Four times in each robot, a levelling rod hangs on a pin that stands out of an iron casting on one side only. The same pin should fit all four places, so 1,200 are needed a year.

Measure from the casting's machined face. Inward there is a 30 mm bore, at least 34 deep. An M8 set screw enters it from the side, 16 mm down, and must lock the pin. Outward, the rod's spherical roller bearing (30 × 62 × 20) is centred 22 mm from the face. A plastic seal ring with a 38.2 mm bore closes the rod's eye from 2 to 9 mm.

On the outer end a washer, held by one M10 countersunk screw that reaches 18 mm inward from the bearing's outer side, must clamp the bearing's inner ring. The rod pulls across the pin with up to 30 kN, in either direction.

The pin is a short cantilever. At the casting's face it bends with 30 kN × 22 mm = 660 Nm, about 250 MPa in a 30 mm section. That rules out plain steel with any margin, so it is 42CrMo4.

The seat is 30.04 mm, a press fit, and 32 mm long. Halfway down, a groove 27 mm in diameter and 8.5 wide takes the tip of the M8 screw, so the pin can't creep out even if the press fit eases.

A 38 mm collar, 12 long, bears on the casting and gives the bearing's inner ring a shoulder at the right distance. It also fills the seal ring's bore with 0.1 mm play all round.

The bearing seat is 30.02 mm and stops half a millimetre short of the ring's outer side. The washer thus presses on the ring and not on the pin. The M10 thread is 22 deep. The pin is turned and its fitting diameters are ground.

The load reverses, and a sharp inner corner would raise the stress about threefold, so a crack could start there. Each end of the collar therefore has a 0.6 mm radius, which clears the 0.8 mm chamfer of the casting's bore and the 1 mm corner of the bearing's ring. The groove has 1 mm radii at the bottom, and the 6.5 mm of flat floor between them takes the screw's 5.5 mm tip. The radii bring the rise down to about 2.7 times. At the full 30 kN that still makes about 675 MPa by the collar, which the steel, quenched and tempered, bears as a peak but not in every stroke. The grinding wheel is dressed to the 0.6 mm radius, so that it cuts no notch beside it.

The model, in FreeCAD:

```python
"""Link pin."""

import math
import FreeCAD as App
import Part
from FreeCAD import Vector

UP = Vector(0, 0, 1)
EDGE = 0.5
TIGHT = 0.02
PRESS = 0.04
PITCH = {10: 1.5}
BEARING_BORE, BEARING_WIDTH = 30, 20  # spherical roller bearing 22206 E/C3, 30x62x20
PIN_D, PIN_DEPTH = BEARING_BORE, 32
PIN_GROOVE = (27, 8.5)
COLLAR_D = 38
EYE_MID = 22  # from the face that carries a link pin to the middle of the rod's eye
RACE = (EYE_MID - BEARING_WIDTH / 2, EYE_MID + BEARING_WIDTH / 2)
COLLAR_FILLET, GROOVE_FILLET = 0.6, 1  # the first clears the chamfer of the casting's bore and the corner of the bearing's ring
THREAD_D, THREAD_DEPTH = 10, 22


def outline(corners):
    """A face in the XZ plane from corners (x, z) and rounded corners (x, z, r), counter-clockwise."""
    points = [Vector(c[0], 0, c[1]) for c in corners]
    turns = []
    for k, corner in enumerate(corners):
        p = points[k]
        if len(corner) > 2:
            u = (p - points[k - 1]).normalize()
            v = (points[(k + 1) % len(points)] - p).normalize()
            half = u.getAngle(v) / 2
            back = corner[2] * math.tan(half)
            middle = p + (v - u).normalize() * (corner[2] * (1 / math.cos(half) - 1))
            turns.append((p - u * back, middle, p + v * back))
        else:
            turns.append((p,))
    edges = []
    for turn, following in zip(turns, turns[1:] + turns[:1]):
        if len(turn) == 3:
            edges.append(Part.Arc(*turn).toShape())
        edges.append(Part.LineSegment(turn[-1], following[0]).toShape())
    return Part.Face(Part.Wire(edges))


def revolved(profile):
    return outline(profile).revolve(Vector(0, 0, 0), UP, 360)


# the turned pin, (radius, z)
press_r = (PIN_D + PRESS) / 2
groove_r = PIN_GROOVE[0] / 2
collar_r = COLLAR_D / 2
seat_r = (PIN_D + TIGHT) / 2
groove_low = -(PIN_DEPTH + PIN_GROOVE[1]) / 2
groove_high = -(PIN_DEPTH - PIN_GROOVE[1]) / 2
top = RACE[1] - 0.5

pin = revolved([
    (0, -PIN_DEPTH),
    (press_r - EDGE, -PIN_DEPTH),
    (press_r, -PIN_DEPTH + EDGE),
    (press_r, groove_low),
    (groove_r, groove_low, GROOVE_FILLET),
    (groove_r, groove_high, GROOVE_FILLET),
    (press_r, groove_high),
    (press_r, 0, COLLAR_FILLET),
    (collar_r - EDGE, 0),
    (collar_r, EDGE),
    (collar_r, RACE[0] - EDGE),
    (collar_r - EDGE, RACE[0]),
    (seat_r, RACE[0], COLLAR_FILLET),
    (seat_r, top - EDGE),
    (seat_r - EDGE, top),
    (0, top),
])

# the tapped hole, with its drill's point
pitch = PITCH[THREAD_D]
drill_d = THREAD_D - pitch
drill_depth = THREAD_DEPTH + 3 * pitch
thread = revolved([
    (0, top - drill_depth - 0.3 * drill_d),
    (drill_d / 2, top - drill_depth),
    (drill_d / 2, top - THREAD_DEPTH),
    (THREAD_D / 2, top - THREAD_DEPTH),
    (THREAD_D / 2, top),
    (0, top),
])

result = pin.cut(thread)
Part.show(result)
```
